- Carries one aft-facing thruster above the bottom plate of an underwater vehicle.
- Datum: the thruster's tail face, measured aft, and the plate's top, measured up.
- Thruster: Ø42 can, axis 65 mm up, plain from 2 to 130 mm. A socket Ø4.1 × 2 deep in its underside at 36 mm takes a Ø4 × 10 peg.
- Two hose clamps, 9 mm wide, go round the can at 50 and 104 mm.
- Plate: M5 screws come up through it at 22 and 56 mm. The land for the foot runs from -4 to 72 mm and is 22 mm wide.
- The thruster's Ø92 duct starts at 158 mm.
- Thrust: 42 N at peak, both ways along the axis.
- Silt, salt water, knocks.
- Yearly need: 300.

Thrust at 65 mm height tips the stand with 42 × 65 = 2.7 N m. Two screws 34 mm apart hold it; the harder-worked one sees about 52 N. The screws run into steel cross dowels in Ø10.2 holes, which spread that pull over the soft HDPE.

The stand is routed from 12 mm HDPE sheet. Its top is 118 mm long, to support the can at both clamps, while the foot is only 68 mm, to stay on its land. A bed of the can's own radius is milled 0.8 mm deep in the upper edge, which centres the can. A peg hole in that bed stops the can from sliding and turning.

Each clamp passes through a slot 15 × 7 mm, under a 12 mm web. The slots' corners have a 3.2 mm radius, to suit the cutter.

The part in OpenSCAD (millimetres):

```openscad
/*
Surge stand. x runs aft, y up and z through the sheet. The thruster's tail face is at x = 184, and the plate's top at y = 27.

PORT, AFT and FORE are named for the vehicle's axes. In this program they are +x, +y and -y, so they point aft, up and down.
*/

$fn = 96;
eps = 0.01;

// rotations that point +z along each axis
PORT = [0, 90, 0];
AFT = [-90, 0, 0];
FORE = [90, 0, 0];

CLEAR_5 = 5.5;  // clearance hole
DOWEL_D = 10;
SHEET = 12;
BOTTOM_Z = 15;
BOTTOM_TOP = BOTTOM_Z + SHEET;
SURGE_Y = 184;
SURGE_Z = 92;
CAN_D = 42;
SURGE_CLAMPS = [50, 104];  // along a thruster from its tail
CLAMP_WEB = 12;
CLAMP_SLOT = 15;
CAN_BED = 0.8;
PEG_Z = 36;
PEG_HOLE = [3.9, 8.2];  // diameter, depth
STAND_BED = SURGE_Z - CAN_D / 2;
STAND_DOWELS_Y = [206, 240];
STAND_DOWEL_Z = 38;
STAND_SLOT_H = 7;
STAND_Y = [186, 304];
STAND_TOP = STAND_BED + CAN_BED;
STAND_SLOTS = [
    for (s = SURGE_CLAMPS) [
        for (c = [[-1, 0], [-1, 1], [1, 1], [1, 0]])
            [SURGE_Y + s + c[0] * CLAMP_SLOT / 2, STAND_BED - CLAMP_WEB - c[1] * STAND_SLOT_H, 3.2]
    ]
];
STAND_OUTLINE = [
    [STAND_Y[0], BOTTOM_TOP],
    [254, BOTTOM_TOP],
    [STAND_Y[1], 44, 8],
    [STAND_Y[1], STAND_TOP, 3],
    [STAND_Y[0], STAND_TOP, 3]
];
FOOT_DEEP = 20;  // screw holes in the stand's foot
DOWEL_HOLE = DOWEL_D + 0.2;

function xy(c) = [c[0], c[1]];
function unit(v) = v / norm(v);

// The arc that rounds corner b, on the way from a to c, counterclockwise.
function rounded(a, b, c, r) =
    let (
        before = unit(b - a),
        after = unit(c - b),
        turn = acos(before * after),
        centre = b + unit(after - before) * r / cos(turn / 2),
        start = atan2(-before[0], before[1]),
        steps = ceil($fn * turn / 360)
    )
    [for (i = [0 : steps]) centre + r * [cos(start + turn * i / steps), sin(start + turn * i / steps)]];

// A face from corners [x, y], or [x, y, radius] where the corner is rounded.
module outline(corners) {
    n = len(corners);
    polygon([
        for (k = [0 : n - 1])
            let (
                c = corners[k],
                points = len(c) > 2
                    ? rounded(xy(corners[(k + n - 1) % n]), xy(c), xy(corners[(k + 1) % n]), c[2])
                    : [c]
            )
            for (p = points) p
    ]);
}

// A drilled hole down from z = 0, with its cone below the depth; it opens upward by over.
module blind_hole(d, depth, over = eps) {
    rotate_extrude()
        polygon([[0, -depth - 0.3 * d], [d / 2, -depth], [d / 2, over], [0, over]]);
}

difference() {
    linear_extrude(SHEET)
        outline(STAND_OUTLINE);

    // clamp slots and dowel holes
    translate([0, 0, -eps])
        linear_extrude(SHEET + 2 * eps) {
            for (slot = STAND_SLOTS)
                outline(slot);
            for (y = STAND_DOWELS_Y)
                translate([y, STAND_DOWEL_Z])
                    circle(d = DOWEL_HOLE);
        }

    // bed for the thruster's can
    translate([(STAND_Y[0] + STAND_Y[1]) / 2, SURGE_Z, SHEET / 2])
        rotate(PORT)
            cylinder(d = CAN_D, h = STAND_Y[1] - STAND_Y[0] + 2 * eps, center = true, $fn = 192);

    // screw holes in the foot
    for (y = STAND_DOWELS_Y)
        translate([y, BOTTOM_TOP, SHEET / 2])
            rotate(FORE)
                blind_hole(CLEAR_5, FOOT_DEEP);

    // peg hole in the bed
    translate([SURGE_Y + PEG_Z, STAND_BED, SHEET / 2])
        rotate(AFT)
            blind_hole(PEG_HOLE[0], PEG_HOLE[1], CAN_BED);
}
```
